Grease from a robot joint's gear must not reach the motor and brake behind it. We need a wall between the two rooms, with a seal on the motor shaft; 600 a year.

Take the gear's seating face in the housing as zero. The wall is bonded into a 98 mm bore that starts at this face and goes 1.2 mm toward the motor, where it ends on a step, 94 mm inside. The motor's winding begins only 2 mm behind it. On the gear side, a thin flexing flange runs 0.8 mm in front of the face, but inside 79 mm diameter the gear is open for over 20 mm. The shaft is 37 mm and turns at 2020 rpm. The seal is bought, 37 × 47 × 4 mm, and is pressed in from the gear side. The wall carries no load beyond that.

There are 2 mm for the wall and 4 mm of seal to hold, so the seal has to sit on the gear side, where there is room in the middle.

The wall is a disc 1.2 mm thick, which leaves 0.8 mm to the winding. Its front is flush with the gear's face, so the flexing flange keeps its own 0.8 mm. A hub, 51 mm outside, reaches 4 mm into the open gear and holds the seal in a 47 mm seat. Behind the seal the disc continues inward to 39 mm. That gives the seal a stop to be pressed against and clears the shaft by 1 mm all round.

The rim is 97.95 mm, 0.05 mm under the bore for the adhesive. The part is turned from 6061-T6. Seat and rim are cut in one chucking, so the lip runs true to the shaft.

The model, in build123d:

```python
"""Large grease shield. With its shaft seal it closes the gear's room toward the motor; the sealed front bearing closes the other end."""

from dataclasses import dataclass
from build123d import *

OUTPUT_SEAT = 3  # the circular spline's face, inside the housing's mouth
BAND_T = 1.5
SLIDE_GAP = 1
BOND = 0.05
SHIELD_T = 1.2  # the wall between the gear's grease and the motor
STAR_Z = 2.5
SHIM_T = 0.5
BOARD_POST = 12
BOARD_T = 1.6
GUARD_POST = 8
CUP_T = 1.5
MOUTH_WALL = 4


@dataclass(frozen=True)
class Size:
    """One of the three joint sizes. Heights are measured inward from the housing's output face."""
    name: str
    d: float  # housing
    wall: float
    gap: float  # from the output face to the shoulder of the next port
    collar_wall: float
    top: float  # crown of the cap, from the port's axis
    rim: tuple  # the cap's rim opposite the port, at the middle and at the port
    post_r: float
    post_angles: tuple
    m: int  # screw size
    count: int  # screws in each circle
    screw_lengths: tuple  # gear, output
    coupling: tuple  # its radial screws: size, length, count, height over the collar's root
    gear: int
    gear_d: float
    gear_pcd: float
    ring_d: float
    ring_pcd: float
    ring_w: float
    roller_w: float
    brim: float
    motor_d: float
    stack: float
    overhang: float
    stator_bore: float
    rotor_bore: float
    bearing: tuple  # bore, outside, width
    cam_bore: float
    seal: tuple  # shaft, outside, width
    tail: float
    flats: float
    circlip: tuple  # DIN 471: groove, thickness, lug height, back, plier hole, lug width, gap
    disc: tuple  # disc spring: outside, bore, thickness, free height, fitted height
    shim_d: float  # DIN 988
    spoke_root: float
    slip: float  # N m at the motor shaft
    track_d: float
    tube_d: float
    tube_bearing: tuple
    cup_h: float
    bush_bore: float
    deck: float
    pin_angle: float

    port_d = property(lambda s: s.d - 1)
    collar_d = property(lambda s: s.port_d - 2 * BAND_T)
    collar = property(lambda s: s.gap - SLIDE_GAP)
    spigot_d = property(lambda s: s.collar_d - 2 * s.collar_wall)
    throat_d = property(lambda s: s.spigot_d - 4)
    ledge = property(lambda s: OUTPUT_SEAT + s.ring_w + 1 + s.roller_w + s.brim)
    floor = property(lambda s: s.ledge + 2 * s.m + 5)
    stack_top = property(lambda s: s.ledge + 2 + s.overhang + s.stack)
    shield_d = property(lambda s: s.motor_d + 4)
    front_seat = property(lambda s: OUTPUT_SEAT - s.bearing[2])
    rear_seat = property(lambda s: s.stack_top + s.overhang + 1.5)
    lip = property(lambda s: s.rear_seat + s.bearing[2])
    barrel_r = property(lambda s: s.motor_d / 2 + 4)
    pin_r = property(lambda s: s.motor_d / 2 + 5)
    winding_top = property(lambda s: s.stack_top + s.overhang)
    lead_r = property(lambda s: (s.stator_bore + s.motor_d - 1) / 4)
    board = property(lambda s: s.deck + BOARD_POST)
    board_r = property(lambda s: s.post_r + 4.5)
    board_flat = property(lambda s: s.post_r - 5)  # wires pass the board on the port's side
    guard = property(lambda s: s.board + BOARD_T + GUARD_POST)
    tube_bore = property(lambda s: s.tube_bearing[0] - 2)
    cup_d = property(lambda s: s.tube_bearing[1] + 2 * CUP_T)
    bush_hole = property(lambda s: s.tube_bore + 1)
    mouth_d = property(lambda s: s.tube_bore + 2 * MOUTH_WALL)
    brake_seat = property(lambda s: s.deck + STAR_Z - s.disc[4] - SHIM_T)


LARGE = Size("Large", d=149, wall=4, gap=14, collar_wall=4.5, top=89, rim=(26, 42, 76), post_r=63, post_angles=(45, 135, 225, 315),
             m=5, count=12, screw_lengths=(35, 35), coupling=(4, 12, 18, 6),
             gear=32, gear_d=142, gear_pcd=132, ring_d=110, ring_pcd=100, ring_w=14, roller_w=24, brim=3.5,
             motor_d=94, stack=28, overhang=5.5, stator_bore=63, rotor_bore=51, bearing=(30, 42, 7), cam_bore=33, seal=(37, 47, 4), tail=25, flats=23.5,
             circlip=(23.9, 1.2, 4.4, 3, 2, 4, 4.2), disc=(38, 25.4, 1, 2, 1.5), shim_d=35, spoke_root=10, slip=3.3,
             track_d=34, tube_d=19, tube_bearing=(17, 23, 4), cup_h=24, bush_bore=4.6, deck=97, pin_angle=270)


def outline(*corners, plane=Plane.XY):
    """A sketch through corners (u, v); a third entry such as "C0.5" or "R6" chamfers or rounds that corner."""
    with BuildSketch(plane) as sketch:
        with BuildLine():
            Polyline(*[c[:2] for c in corners], close=True)
        make_face()
        for u, v, edge in (c for c in corners if len(c) == 3):
            corner = sketch.vertices().sort_by_distance((u, v, 0))[0]
            (chamfer if edge[0] == "C" else fillet)(corner, float(edge[1:]))
    return sketch.sketch


def section(*corners):
    """Half the section of a round piece, through corners (diameter, z)."""
    return outline(*[(c[0] / 2, *c[1:]) for c in corners], plane=Plane.XZ)


def grease_shield_section(s):
    (shaft, seat, width), d = s.seal, s.shield_d - BOND
    return section((seat, -width, "C0.4"), (seat + 4, -width, "C0.3"), (seat + 4, 0), (d, 0), (d, SHIELD_T, "C0.3"), (shaft + 2, SHIELD_T), (shaft + 2, 0),
                   (seat, 0))


s = LARGE
sketch = grease_shield_section(s)

with BuildPart() as piece:
    revolve(sketch, Axis.Z)

result = piece.part
```
